All the thrust of a table's ball screw, 686 N either way, ends in this block, which also carries the motor mount. Datum: the frame's end face, measured outward; y from the centreline, z from the frame's underside.

- Bearing pair: 26 mm outside, 16 long, from 3 mm inside the frame to 13 mm out, at z 22. A separate clamp presses on its inner end with four M3 screws on a 23 mm square.
- Locknut: 19 mm across, from 15.5 mm out; a spacer, 14.5 mm across, fills the 2.5 mm between it and the bearings.
- Frame: M4 threads at (±42.8, 32.3) and (±35, 6.5); dowel, 4 mm, at (-40, 13). The screw centres the block, up to 0.15 mm off nominal.
- Bumpers: 10 x 20 at (±30, 30), 14 mm free.
- Motor mount, 18 mm out: spigot 28.95 x 1.3; four M4 screws on 46 x 16 about the screw, reaching 7 mm in.
- Cover: underside z 43.5; ribs 5 wide at y ±21 standing at z 37; M3 screws there, 12 mm out.
- 500 a year.

The bearing pair decides the section. A 26 mm seat 13 mm deep ends on a shoulder open to 22 mm, which bears on the outer ring and clears the 14.5 mm spacer; the 19 mm locknut turns just outside it. From the other face come the 29 mm pilot for the mount and a step below it, which leave the shoulder 2.5 mm thick. At 686 N its shear is 686 / (π x 26 x 2.5) = 3.4 MPa, before the clamp's own force.

I mill it from 6061-T6 flat bar, black anodised, with seat, shoulder and dowel slot in one set-up with the inner face, so the screw runs square to the frame. The frame screws have 4.8 mm holes so that the block can follow the screw.

The top is at z 41.5, with two 7 mm notches down to z 37 where the cover's ribs stand. The cover screws' holes run into the upper two mount holes, so those M4 threads are tapped last. The bumpers press into 9.6 mm holes 6 mm deep.

The model, in OpenSCAD:

```openscad
// Drive end block. Holds the thrust bearings and two bumpers, and takes the motor mount; x = 0 at its inner face.

$fn = 96;
eps = 0.01;

LENGTH = 516;
WIDTH = 95;
AXIS_Z = 22;  // ball screw
TRAVEL = 333;
OVERTRAVEL = 1;  // from each end of the travel to its bumpers
MID_STROKE = LENGTH - 263;
LEAD_IN = 0.5;  // chamfer of bores and spigots
PITCH = [[3, 0.5], [4, 0.7]];
COUNTERBORE = 8;
RUN_OUT = 3;  // pitches of tap drill beyond a blind thread
DOWEL_D = 4;  // ISO 2338 m6
DOWEL_L = 12;
DOWEL_SLOT_W = DOWEL_D + 0.05;  // in the end blocks
DOWEL_SLOT_L = DOWEL_D + 1;
DOWEL_DEPTH = DOWEL_L / 2 + 0.5;
DRIVE_T = 18;
DRIVE_X = LENGTH - DRIVE_T;
BASE_H = 37;
END_SCREWS = [for (p = [[42.8, 32.3], [35, 6.5]], side = [-1, 1]) [side * p[0], p[1]]];
END_GRIP = 12;
END_HOLE = 4.8;  // ISO 273 coarse: an end block floats 0.4 each way until the ball screw has centred it
END_DOWEL = [-40, 13];  // one at each end clocks its block
RIB_Y = 21;
RIB_ROOM = 7;  // grooves in the carriage and the drive block
COVER_SCREW_X = LENGTH - 6;
COVER_THREAD = 5.5;
CARRIAGE_L = 127;
THRUST_D = 26;
THRUST_W = 8;
RING_EDGE = 0.3;
THRUST_X = DRIVE_X - 3;  // shoulder before the pair
THRUST_END = THRUST_X + 2 * THRUST_W;
DRIVE_BOTTOM = 0.6;
DRIVE_TOP = 41.5;
DRIVE_R = 1.5;
PILOT_D = 29;
PILOT_DEPTH = 1.5;
STEP_D = 26;  // under the pilot
STEP_DEPTH = 2.5;
SHAFT_ROOM = 22;  // inside the outer rings' shoulders
MOUNT_SCREWS = [46, 16];  // M4; the cover screws' holes run out into the upper two, which are tapped after them
MOUNT_THREAD = 8.5;
BUMPER_L = 20;
BUMPER_HOLE = 9.6;
BUMPER_Y = 30;
BUMPER_Z = 30;
STOP_X = MID_STROKE + TRAVEL / 2 + OVERTRAVEL + CARRIAGE_L / 2;
BUMPER_FREE = DRIVE_X - STOP_X;  // the length that gives
BUMPER_SEAT = BUMPER_L - BUMPER_FREE;
RETAINER_SCREWS = [23, 23];
RETAINER_THREAD = 8;
DRIVE_WAY = 1;
IDLE_WAY = -1;

// The corners of a rectangle.
function four(size, centre = [0, 0]) =
    [for (u = [-1, 1], v = [-1, 1]) centre + [u * size[0], v * size[1]] / 2];

BUMPERS = [[-BUMPER_Y, BUMPER_Z], [BUMPER_Y, BUMPER_Z]];
ON_AXIS = [0, AXIS_Z];

// Places on an end face that looks along x, that way.
module on_end(way, x, points)
    for (p = points)
        translate([x, p[0], p[1]])
            rotate([0, way * 90, 0])
                children();

module on_top(z, points)
    for (p = points)
        translate([p[0], p[1], z])
            children();

// Goes down from z = 0.
module bore(d, depth, lead_in = 0) {
    translate([0, 0, -depth])
        cylinder(d = d, h = depth + eps);
    if (lead_in > 0)
        translate([0, 0, -lead_in])
            cylinder(r1 = d / 2, r2 = d / 2 + lead_in + eps, h = lead_in + eps);
}

// A blind thread and the tap drill beyond it.
module tapped(d, depth) {
    pitch = lookup(d, PITCH);
    bore(d, depth);
    bore(d - pitch, depth + RUN_OUT * pitch);
}

module dowel_slot()
    translate(END_DOWEL)
        hull()
            for (side = [-1, 1])
                translate([side * (DOWEL_SLOT_L - DOWEL_SLOT_W) / 2, 0])
                    circle(d = DOWEL_SLOT_W);

module counterbored(thickness, grip, hole) {
    bore(hole, thickness + eps);
    bore(COUNTERBORE, thickness - grip);
}

module drive_outline()
    offset(r = DRIVE_R)
        offset(delta = -DRIVE_R)
            translate([-WIDTH / 2, DRIVE_BOTTOM])
                square([WIDTH, DRIVE_TOP - DRIVE_BOTTOM]);

difference() {
    rotate([90, 0, 90])
        linear_extrude(DRIVE_T)
            drive_outline();

    // notches for the cover's ribs
    on_top(BASE_H, [[0, -RIB_Y], [0, RIB_Y]])
        translate([-eps, -RIB_ROOM / 2, 0])
            cube([DRIVE_T + 2 * eps, RIB_ROOM, DRIVE_TOP - BASE_H + eps]);

    on_end(IDLE_WAY, 0, [ON_AXIS]) {
        bore(THRUST_D, THRUST_END - DRIVE_X, LEAD_IN);
        bore(SHAFT_ROOM, DRIVE_T);
    }
    on_end(IDLE_WAY, 0, four(RETAINER_SCREWS, ON_AXIS))
        tapped(3, RETAINER_THREAD);
    rotate([90, 0, 90])
        translate([0, 0, -eps])
            linear_extrude(DOWEL_DEPTH + eps)
                dowel_slot();
    on_end(IDLE_WAY, 0, BUMPERS)
        bore(BUMPER_HOLE, BUMPER_SEAT, LEAD_IN);

    on_end(DRIVE_WAY, DRIVE_T, [ON_AXIS]) {
        bore(PILOT_D, PILOT_DEPTH, RING_EDGE);
        bore(STEP_D, STEP_DEPTH);
    }
    on_end(DRIVE_WAY, DRIVE_T, END_SCREWS)
        counterbored(DRIVE_T, END_GRIP, END_HOLE);
    on_end(DRIVE_WAY, DRIVE_T, four(MOUNT_SCREWS, ON_AXIS))
        tapped(4, MOUNT_THREAD);

    on_top(BASE_H, [for (y = [-RIB_Y, RIB_Y]) [COVER_SCREW_X - DRIVE_X, y]])
        tapped(3, COVER_THREAD);
}
```
